On a rotary mower the blade sits under the end of the engine's crankshaft. This part carries the torque from shaft to blade and sets the blade's height. One per machine, 500 a year.

Datum: the blade's upper face, on the shaft's axis.
- Shaft: 25 mm, with a key 8 mm wide that stands 3 mm proud.
- Above, the lower face of a keyed belt pulley lies 39 mm up. One bolt from below clamps blade, part and pulley together.
- The blade is driven by two soft pins, 4 × 12 mm, at 25 mm to each side of the axis, and is 4 mm thick. The pins shear at 230 N m when it hits a stump, and are then replaced.
- A sheet pan round the belt has its floor from 21 to 22.5 mm up, with a round hole of 68 mm. Grass must not get in, and the pan has to come off downward past this part.
- Normal torque: 13 N m at 3,000 rpm.

One turned piece can be spacer, driver and seal. It is 39 mm long, which fills the space between blade and pulley. The lower part is a flange, 64 mm across, on which the blade lies flat and in which the pins sit. I make it 25 mm high, so it stands right through the pan's floor and fills the 68 mm hole to within 2 mm all round. The pan still slides off over it. Above, 40 mm is enough round the shaft.

The pin holes are reamed to 3.97 mm for a press fit. They go right through the flange, so a sheared stump can be driven out. The pins sit 8 mm deep and leave 4 mm for the blade.

At 230 N m the key presses with 230 / 0.0125 = 18.4 kN on about 3 × 30 mm, or 204 MPa, which happens only in a strike. Free-cutting steel will do. It is turned from bar, the keyway is broached through, and zinc protects it.

The model, in CadQuery:

```python
"""Blade hub."""

import cadquery as cq

SIDES = (-1, 1)
PLATE = 4
DECK_Z = 220
CRANK_D, CRANK_KEY, CRANK_KEYWAY_TO = 25, (8, 7, 50), 15.8  # DIN 6885
BLADE_Z = 132
BLADE_CRANK = 13
BLADE_SEAT_Z = BLADE_Z + BLADE_CRANK
DRIVE_PIN_X = 25
DRIVE_PIN = (4, 12)
BLADE_HUB_D = 40
BLADE_FLANGE = (64, 25)
DRIVE_PIN_SEAT = DRIVE_PIN[0] - 0.03
PULLEY_TOP = DECK_Z - 8
PULLEY_LENGTH = 24
PULLEY_Z = PULLEY_TOP - PULLEY_LENGTH
BLADE_HUB = PULLEY_Z - BLADE_SEAT_Z - PLATE
BLADE_HUB_FILLET = 2


def keyed_bore(d, key, to, length):
    keyway = cq.Workplane("XY").rect(to, key[0], centered=(False, True)).extrude(length)
    return cq.Workplane("XY").circle(d / 2).extrude(length).union(keyway)


hub = (
    cq.Workplane("XZ")
    .moveTo(0, BLADE_HUB)
    .lineTo(BLADE_HUB_D / 2 - 0.5, BLADE_HUB)
    .lineTo(BLADE_HUB_D / 2, BLADE_HUB - 0.5)
    .lineTo(BLADE_HUB_D / 2, BLADE_FLANGE[1] + BLADE_HUB_FILLET)
    .tangentArcPoint((BLADE_HUB_D / 2 + BLADE_HUB_FILLET, BLADE_FLANGE[1]), relative=False)
    .lineTo(BLADE_FLANGE[0] / 2, BLADE_FLANGE[1])
    .lineTo(BLADE_FLANGE[0] / 2, 0)
    .lineTo(0, 0)
    .close()
    .revolve(360, (0, 0), (0, 1))
)
hub = hub.cut(keyed_bore(CRANK_D, CRANK_KEY, CRANK_KEYWAY_TO, BLADE_HUB))
hub = hub.cut(
    cq.Workplane(obj=cq.Solid.makeCone(CRANK_D / 2 - 1, CRANK_D / 2 + 0.5, 1.5, pnt=cq.Vector(0, 0, BLADE_HUB - 1.5)))
)
hub = (
    hub.copyWorkplane(cq.Workplane("XY", origin=(0, 0, BLADE_HUB)))
    .pushPoints([(s * DRIVE_PIN_X, 0) for s in SIDES])
    .hole(DRIVE_PIN_SEAT)
)

result = hub
```
